Two of these hold a dump cart's tub frame on its crossbeam, one near each end, and let the frame be unbolted.

- Datum: the axis of an M10 bolt that runs fore and aft through the middle of the beam.
- Beam: 40 mm square tube with 4 mm corner radii. It ends 23 mm outboard of the datum.
- Above: a 25 mm square frame tube crosses the beam at right angles, centred over the bolt. The saddle is welded to its underside.
- Below: a leg is welded to the beam's underside, so nothing may reach past that face.
- Load: 1,560 N down each when standing, twice that in a bump. The frame must not rock on the beam when the tub is tipped.
- Both beam and saddle carry a powder coat, in all weathers.
- 40,000 a year.

To stop the frame rocking, the saddle grips the beam's front and rear faces as well as resting on top. It is a U folded from 4 mm S235, 48.8 mm wide outside. That leaves 40.8 mm inside: 0.4 mm a side for the coats and the fold. The bolt then draws the flanges shut on the beam.

The inside bend radius is 4 mm, like the beam's corners, so the web can lie flat on the tube. The flanges are 42 mm deep over the web and stop 2 mm above the beam's underside, clear of the leg's weld. The 11 mm hole is 24 mm below the top, at the beam's mid-height.

Along the beam it is 48 mm long, which leaves 11.5 mm on each side of the frame tube for a fillet weld. The lower corners have a 4 mm radius. At 40,000 a year it is pierced, notched and folded in a progressive die.

The part in FreeCAD (millimetres):

```python
"""Saddle. The origin is on top of the web, 24 mm above the bolt's axis; y runs along the beam, x along the bolt."""

import FreeCAD as App
import Part
from FreeCAD import Vector

SADDLE_L, SADDLE_H, SADDLE_T = 48, 42, 4  # its bolt draws it shut on the beam, at 20 N m over the locknut's own drag
BEAM = 40
PLAY = 0.4  # a side, between folded or sawn pieces and their coats
M10_HOLE = 11
SADDLE_W = BEAM + 2 * (SADDLE_T + PLAY)

X, Y = Vector(1, 0, 0), Vector(0, 1, 0)


def edges_at(shape, z, axis):
    """The straight edges at height z that run along axis."""
    return [
        e
        for e in shape.Edges
        if abs(e.CenterOfMass.z - z) < 1e-6 and abs(e.tangentAt(e.FirstParameter).dot(axis)) > 0.999
    ]


def folded(length, height, width, t, corner, bend=1):
    """A U of sheet along y, its web on z = 0, bent at an inside radius of so many thicknesses."""
    inside = Part.makeBox(width - 2 * t, 2 * length, height - t, Vector(t - width / 2, -length, -height))
    inside = inside.makeFillet(bend * t, edges_at(inside, -t, Y))
    outside = Part.makeBox(width, length, height, Vector(-width / 2, -length / 2, -height))
    outside = outside.makeFillet(corner, edges_at(outside, -height, X))
    outside = outside.makeFillet((bend + 1) * t, edges_at(outside, 0, Y))
    return outside.cut(inside)


def drills(axis, d, *centres):
    """What through holes take away."""
    return [Part.makeCylinder(d / 2, 600, c - axis * 300, axis) for c in centres]


saddle = folded(SADDLE_L, SADDLE_H, SADDLE_W, SADDLE_T, 4)
saddle = saddle.cut(drills(X, M10_HOLE, Vector(0, 0, -SADDLE_T - BEAM / 2)))

result = saddle
Part.show(result)
```
